We need a decorative plate around the keyhole of a desk's sloping lid, 150 a year. From the key's axis, the lid's top edge is 25 mm up, and its last 3 mm are rounded. The keyway cut in the wood is 6.4 mm wide and runs from 3.2 mm above the axis to 11 mm below; the plate should hide its rough edge. The key has a 4 mm shank and a bit 2.5 mm thick that reaches 9 mm below the axis. People pull the lid open by the key, so the plate gets rubbed and knocked every day. The style is English, mid-eighteenth century.

Brass suits the period and can be rubbed for years without losing a coating. The plate is laser-cut from 1.5 mm sheet, which makes a scalloped outline cost no more than a plain one, and then tumbled to soften the edges.

The outline is a shield about 70 mm wide and 47 mm high. It rises only 15 mm above the key's axis, so 7 mm of flat wood remains below the rounded edge of the lid. The longer part hangs down, where there is room. The keyhole is a 5 mm circle with a 3 mm slot reaching 10 mm down. That gives the key 0.5 mm on its thickness and 1 mm at the tip, and covers the wider keyway. Two countersunk 2.2 mm holes, 27 mm either side, take small wood screws well clear of the keyway.

The part in CadQuery (millimetres):

```python
"""Fall escutcheon."""

import cadquery as cq

CLEAR_2 = 2.2
HEAD_2 = 4
BRASS = 1.5
SHIELD = ((0, 15, 0), (6, 8, 1.5), (18, 7, -2.5), (30, 9, 3), (31, -10, 4.5), (9, -21, -3), (0, -32, 2))
SHIELD_SCREWS = ((-27, -2), (27, -2))
KEY_D, KEY_BIT = 5, (3, 10)


def scalloped(rows):
    plate = cq.Workplane("XY").moveTo(*rows[0][:2])
    for x, y, sag in rows[1:]:
        plate = plate.sagittaArc((x, y), sag)
    # back up the left side
    for a, b in zip(rows[-2::-1], rows[:0:-1]):
        plate = plate.sagittaArc((-a[0], a[1]), b[2])
    return plate.close()


def keyhole():
    bit = cq.Workplane("XY").center(0, -KEY_BIT[1] / 2).rect(*KEY_BIT).extrude(BRASS)
    return cq.Workplane("XY").circle(KEY_D / 2).extrude(BRASS).union(bit)


outline = scalloped(SHIELD)
screws = SHIELD_SCREWS

result = (
    outline.extrude(BRASS)
    .cut(keyhole())
    .faces(">Z")
    .workplane(origin=(0, 0, 0))
    .pushPoints(screws)
    .cskHole(CLEAR_2, HEAD_2, 90)
)
```
